A robot's flipper is a flat arm with a rubber track running round it. Between the wheels this part backs the straight run, so that the track does not sag in when it meets a step.

- Datum: the arm plate's back face, and the line on which the track's teeth run, opposite the middle of the screws.
- The plate's edge is parallel to that line, 10 mm inside it. It has M3 threads 14.5 mm inside the line, at ±26 and ±78 mm.
- Track: 24 mm wide, reaching back from the plate's face. Guide horns run 12 mm behind that face; they stand 2.5 mm higher than the teeth and are 4.8 mm wide there.
- Room along the run, down to the plate's edge: 125 mm one way and 115 mm the other, where the wheel slides in to slacken the track.
- Inside the plate's edge, from 87 mm on towards that wheel, its holder slides in a pocket in the plate's back, which stays uncovered.
- Load: 60 N from an edge, over about 27 mm.
- Speed 0.8 m/s, wet grit, no grease.
- 800 a year.

Rubber slides on this part all day without grease, so I choose HDPE: slippery, tough and indifferent to water. It is milled from sheet stock.

The section is an angle. One leg, 4.5 mm thick and 19 high, lies on the plate's back and takes four M3 screws in 3.4 mm holes. The other, 5.5 mm thick and 23 wide, is the running face. It is 228 mm long, which leaves 1 mm to the nearer wheel when that is slid in. The ends are bevelled by 5 mm so that teeth run on without catching. For the last 27 mm at each end the upright leg stops at the plate's edge.

A groove 6 mm wide and 3 deep takes the horns and keeps the track in line. It leaves 2.5 mm beneath, the weakest place. About half the load lies beyond it: 28 N x 10 mm over 27 mm of length gives 10 MPa, against some 25 at yield. A hard drop on an edge could bend it.

CAD program (FreeCAD, mm):

```python
"""Track guide. An angle section; its outer face lies on z = 0."""

import math
import FreeCAD as App
import Part
from FreeCAD import Vector

CLEAR = {3: 3.4, 4: 4.5, 5: 5.5, 6: 6.6}  # clearance holes, ISO 273
HORN_WAY = (6, 3)  # width and depth of the groove for the track's horns
FLIPPER_Z = 137
SHAFT_END = 149
PLATE_Z = SHAFT_END
PLATE_INSET = 10
GUIDE_L = 228
GUIDE_H = 19
GUIDE_W = 23
GUIDE_FLANGE = 5.5
GUIDE_WEB = 4.5
GUIDE_RELIEF = 27
GUIDE_NOSE = 5
GUIDE_SCREWS = [(x, -14.5) for x in (-78, -26, 26, 78)]


def guide_plan():
    """Its running face lies on y = 0."""
    end, step = GUIDE_L / 2, GUIDE_L / 2 - GUIDE_RELIEF
    r = 4.5
    mid = r * (1 - math.sqrt(0.5))
    right = [(step + r, -PLATE_INSET), (end, -PLATE_INSET), (end, -GUIDE_NOSE), (end - GUIDE_NOSE, 0)]
    upper = Part.makePolygon([Vector(x, y, 0) for x, y in right + [(-x, y) for x, y in right[::-1]]])
    lower = Part.makePolygon([
        Vector(-step, -PLATE_INSET - r, 0),
        Vector(-step, -GUIDE_H, 0),
        Vector(step, -GUIDE_H, 0),
        Vector(step, -PLATE_INSET - r, 0),
    ])
    left_arc, right_arc = [
        Part.Arc(
            Vector(side * (step + r), -PLATE_INSET, 0),
            Vector(side * (step + mid), -PLATE_INSET - mid, 0),
            Vector(side * step, -PLATE_INSET - r, 0),
        ).toShape()
        for side in (-1, 1)
    ]
    return Part.Face(Part.Wire(upper.Edges + [left_arc] + lower.Edges + [right_arc]))


plan = guide_plan()
guide = plan.extrude(Vector(0, 0, -GUIDE_W))
guide = guide.cut(Part.makeBox(
    GUIDE_L, GUIDE_H, GUIDE_W,
    Vector(-GUIDE_L / 2, -GUIDE_FLANGE - GUIDE_H, -GUIDE_WEB - GUIDE_W),
))
guide = guide.cut(Part.makeBox(
    GUIDE_L, 2 * HORN_WAY[1], HORN_WAY[0],
    Vector(-GUIDE_L / 2, -HORN_WAY[1], FLIPPER_Z - PLATE_Z - HORN_WAY[0] / 2),
))
for x, y in GUIDE_SCREWS:
    guide = guide.cut(Part.makeCylinder(CLEAR[3] / 2, GUIDE_WEB, Vector(x, y, -GUIDE_WEB)))

result = guide.removeSplitter()
Part.show(result)
```
